Design the block that joins an exosuit's back springs to its two legs. Datum: midway between the leg pivots, on the belt plate's seat; x across, y up, z rearward, mm.
- Six spring stacks, 11.1 wide, each strip's edges chamfered 0.35, up to 14.4 thick, 16 pitch, fronts at z 6.5; they bow forward above the block.
- Their clamp plate, 103 × 19.4 × 5: M3 at x 0, ±16, ±32, ±48, y ±5.
- Bearing pairs, 32 diameter × 18, rear faces at (±70, 0, 23); two M4 keepers each on 19 radius. Each pin's M6 screw and 18 diameter washer go in from the front.
- Leg stops, seat z 27: M4 at y ±29, 5 and 15 either side of each pivot.
- Belt plate: M3 at (±70, 26); open between x ±55.5 below y 18.5.
- Belt, seat z −7: M5 at (±50, −12).
- Cover, seat z 28: M2 at x 0, ±48.5, y ±14.
- Tethers: M5 below each pivot, y −34.5, z 14.
- Buffers: on top, x ±79.5, y 34.5, z 8.2.
Each leg brings up to 77 N m about x. Sweat. 50 a year.

Each leg's 77 N m enters at its bearings and reaches the springs by twisting the floor under the outermost stack. With the stacks at z 6.5 that floor would be 6.5 mm thick and shear with about 170 MPa. The belt's seat lies 7 mm further forward, so I fill that space with a spine, 110 × 36 mm. The floor becomes 13.5 mm and the shear 45 MPa. The clamp screws' holes stay blind to keep the spine's face whole.

I mill it from 7075-T6 and anodise it against sweat. The strips lie in channels 11.4 mm wide with 0.5 mm corner radii, between two rows of fingers that leave a slot for the clamp plate. At the top each floor falls away in a lip of 30 mm radius over 3 mm, so the bowing carbon rolls onto it and meets no edge. The ears keep 7 mm of wall round the bearings on their outer side, and each has four blind 12 mm holes to save mass.

The part in CadQuery (millimetres):

```python
"""Hip block."""

import cadquery as cq
from math import asin, cos, degrees, radians, sin, sqrt

SIDES = (1, -1)
TAP_DRILL = {2: 1.6, 3: 2.5, 4: 3.3, 5: 4.2, 6: 5}
PITCH = {2: 0.4, 3: 0.5, 4: 0.7, 5: 0.8, 6: 1}
STRIP_T = 1.8
STRIP_W = 11.1
BACK_PITCH = 16
BACK_STACKS = [(k - 2.5) * BACK_PITCH for k in range(6)]
BACK_GAPS = [(k - 3) * BACK_PITCH for k in range(7)]
CHANNEL = STRIP_W + 0.3
CHANNEL_R = 0.5
BACK_LIP_R, BACK_LIP_L = 30, 3
PIVOT_X = 70
BAR_H, BACK_FLOOR, BACK_RIB, FINGER_D = 36, 6.5, 13.5, 28
SPINE_L, SPINE_T, SPINE_R = 110, 7, 4
FINGER_END, PLATE_SLOT_L, PLATE_SLOT_H, PLATE_SLOT_R = 51, 104, 20, 3.5
FINGER_SIZE, FINGER_R = (BACK_PITCH - CHANNEL, (BAR_H - PLATE_SLOT_H) / 2), 0.8
FINGER_Y = (BAR_H + PLATE_SLOT_H) / 4
FINGERS = [(x, s * FINGER_Y) for x in BACK_GAPS[1:-1] for s in SIDES]
EAR_W, EAR_H, EAR_R, EAR_ROOT_R, EAR_FACE, EAR_PAD = 39, 69, 5, 4.5, 23, 27
HUB_R, NECK_R, NECK_ANGLE = 23, 6.5, 38
EAR_HOLE, EAR_HOLE_D, EAR_HOLE_X, EAR_HOLE_Y = 12, 14, 10.5, 26  # blind lightening holes on the belt side
EAR_HOLES = [(s * PIVOT_X + a * EAR_HOLE_X, b * EAR_HOLE_Y) for s in SIDES for a in SIDES for b in SIDES]
BEARING_D = 32
BEARING_W = 9
BEARING_PRESS = 0.02  # an N7 seat
BEARING_SEAT = EAR_FACE - 2 * BEARING_W
EAR_FLOOR = EAR_FACE - 0.3  # the narrowest pair of rings still stands proud of it, so that the keepers bear on them
SHOULDER_D, LEAD_IN = 28, 0.4
KEEPER_R = 19  # two screws with washers keep each pair of outer rings in
KEEPERS = [(s * (PIVOT_X + k * KEEPER_R * cos(radians(45))), -k * KEEPER_R * sin(radians(45))) for s in SIDES for k in SIDES]
KEEPER_TAP = 8.5
BACK_SCREWS = [(x, s * 5) for x in BACK_GAPS for s in SIDES]
BACK_SCREW_TAP = 12.5  # blind, so that the spine's face stays whole
HIP_COVER_SCREWS = [(x, s * 14) for x in (-48.5, 0, 48.5) for s in SIDES]
HIP_COVER_TAP = 9
BELT_BOLTS = [(s * 50, -12) for s in SIDES]
BELT_PLATE_SCREWS = [(s * PIVOT_X, EAR_HOLE_Y) for s in SIDES]
BELT_TAP, BELT_PLATE_TAP = 11, 6  # the belt bolts go 2 deeper as the cloth settles
TETHER_BOLT_D, TETHER_TAP = 14, 10  # under each ear, clear of the legs' own bowing springs
TAB_H = 11
TAB_PITCH = 10
TAB_TAP = 9
TAB_Y = (EAR_H - TAB_H) / 2
TAB_INNER, TAB_OUTER = [[s * k * TAB_PITCH for s in SIDES] for k in (0.5, 1.5)]


def level(z):
    return cq.Workplane("XY", origin=(0, 0, z))


def drill_depth(size, tap):
    return tap + 3 * PITCH[size]


def tapped(part, size, depth, face, points):
    """Blind threads from a face, each with the rest of its tap drill below."""
    part = part.cut(face.pushPoints(points).cylinder(2 * depth, size / 2))
    return part.cut(face.pushPoints(points).cylinder(2 * drill_depth(size, depth), TAP_DRILL[size] / 2))


def exit_relief():
    """What a lip takes from a channel: its section, turned about the lip's centre."""
    section = cq.Sketch().rect(CHANNEL, STRIP_T).vertices().fillet(CHANNEL_R)
    axis_y = -BACK_LIP_R - STRIP_T / 2
    return (
        cq.Workplane("XZ", origin=(0, BAR_H / 2 - BACK_LIP_L, BACK_FLOOR + STRIP_T / 2))
        .placeSketch(section)
        .revolve(2 * degrees(asin(BACK_LIP_L / BACK_LIP_R)), (0, axis_y), (-1, axis_y))
    )


def hip_blank():
    inner, outer = PIVOT_X - EAR_W / 2, PIVOT_X + EAR_W / 2
    c, s = cos(radians(NECK_ANGLE)), sin(radians(NECK_ANGLE))
    neck_x, neck_y = PIVOT_X + (HUB_R + NECK_R) * c, (HUB_R + NECK_R) * s
    touch_x, touch_y = PIVOT_X + HUB_R * c, HUB_R * s
    lip_y = neck_y + sqrt(NECK_R ** 2 - (neck_x - outer) ** 2)

    def corners(y):
        return lambda e: e.Center().x > 0.01 and abs(abs(e.Center().y) - y) < 0.01

    return (
        cq.Workplane("XY")
        .moveTo(0, BAR_H / 2)
        .lineTo(inner, BAR_H / 2)
        .lineTo(inner, EAR_H / 2)
        .lineTo(outer, EAR_H / 2)
        .lineTo(outer, lip_y)
        .threePointArc((neck_x - NECK_R, neck_y), (touch_x, touch_y))
        .threePointArc((PIVOT_X + HUB_R, 0), (touch_x, -touch_y))
        .threePointArc((neck_x - NECK_R, -neck_y), (outer, -lip_y))
        .lineTo(outer, -EAR_H / 2)
        .lineTo(inner, -EAR_H / 2)
        .lineTo(inner, -BAR_H / 2)
        .lineTo(0, -BAR_H / 2)
        .close()
        .extrude(EAR_PAD)
        .edges("|Z").filter(corners(BAR_H / 2)).fillet(EAR_ROOT_R)
        .edges("|Z").filter(corners(EAR_H / 2)).fillet(EAR_R)
        .edges("|Z").filter(corners(lip_y)).fillet(3)
        .mirror("YZ", union=True)
    )


TAB_HOLES = [(a * PIVOT_X + x, b * TAB_Y) for a in SIDES for b in SIDES for x in TAB_INNER + TAB_OUTER]
PIVOTS = [(s * PIVOT_X, 0) for s in SIDES]

hip = hip_blank()

# the recess between the tab pads
hip = hip.cut(level(EAR_FLOOR).rect(4 * PIVOT_X, EAR_H - 2 * TAB_H).extrude(EAR_PAD - EAR_FLOOR))

# the two rows of fingers
hip = hip.union(
    level(EAR_FLOOR)
    .pushPoints([(0, s * FINGER_Y) for s in SIDES])
    .rect(2 * FINGER_END, FINGER_SIZE[1])
    .extrude(FINGER_D - EAR_FLOOR)
)

# the slot of the clamp plate
hip = hip.cut(level(BACK_RIB).rect(PLATE_SLOT_L, PLATE_SLOT_H).extrude(FINGER_D).edges("|Z").fillet(PLATE_SLOT_R))

# the spring channels
hip = hip.cut(
    cq.Workplane("XZ", origin=(0, BAR_H / 2, 0))
    .pushPoints([(x, BACK_FLOOR + FINGER_D / 2) for x in BACK_STACKS])
    .rect(CHANNEL, FINGER_D)
    .extrude(BAR_H)
    .edges("|Y")
    .fillet(CHANNEL_R)
)

# the spine
hip = hip.union(level(0).rect(SPINE_L, BAR_H).extrude(-SPINE_T).edges("|Z").fillet(SPINE_R))

# the edges of the finger tips between which the strips go in
hip = (
    hip.edges("|Y and >Z")
    .filter(lambda e: any(abs(abs(e.Center().x - x) - CHANNEL / 2) < 0.01 for x in BACK_STACKS))
    .chamfer(LEAD_IN)
)

# the rounded edges of the free fingers
fingers = level(BACK_RIB).pushPoints(FINGERS).rect(*FINGER_SIZE).extrude(FINGER_D)
hip = hip.cut(fingers.cut(fingers.edges("|Z").fillet(FINGER_R)))

relief = exit_relief()
for x in BACK_STACKS:
    hip = hip.cut(relief.translate((x, 0, 0)))

hip = (
    hip.copyWorkplane(level(EAR_FLOOR))
    .pushPoints(PIVOTS)
    .cboreHole(SHOULDER_D, BEARING_D - BEARING_PRESS, EAR_FLOOR - BEARING_SEAT)
    .pushPoints(PIVOTS)
    .cskHole(SHOULDER_D, BEARING_D + 2 * LEAD_IN, 90)
)
hip = hip.cut(level(0).pushPoints(EAR_HOLES).cylinder(2 * EAR_HOLE_D, EAR_HOLE / 2))

hip = tapped(hip, 3, BACK_SCREW_TAP, level(BACK_RIB), BACK_SCREWS)
hip = tapped(hip, 4, TAB_TAP, level(EAR_PAD), TAB_HOLES)
hip = tapped(hip, 4, KEEPER_TAP, level(EAR_FLOOR), KEEPERS)
hip = tapped(hip, 2, HIP_COVER_TAP, level(FINGER_D), HIP_COVER_SCREWS)
hip = tapped(hip, 5, BELT_TAP, level(-SPINE_T), BELT_BOLTS)
hip = tapped(hip, 3, BELT_PLATE_TAP, level(0), BELT_PLATE_SCREWS)
hip = tapped(
    hip, 5, TETHER_TAP, cq.Workplane("XZ", origin=(0, -EAR_H / 2, 0)), [(x, TETHER_BOLT_D) for x, _ in PIVOTS]
)

result = hip
```
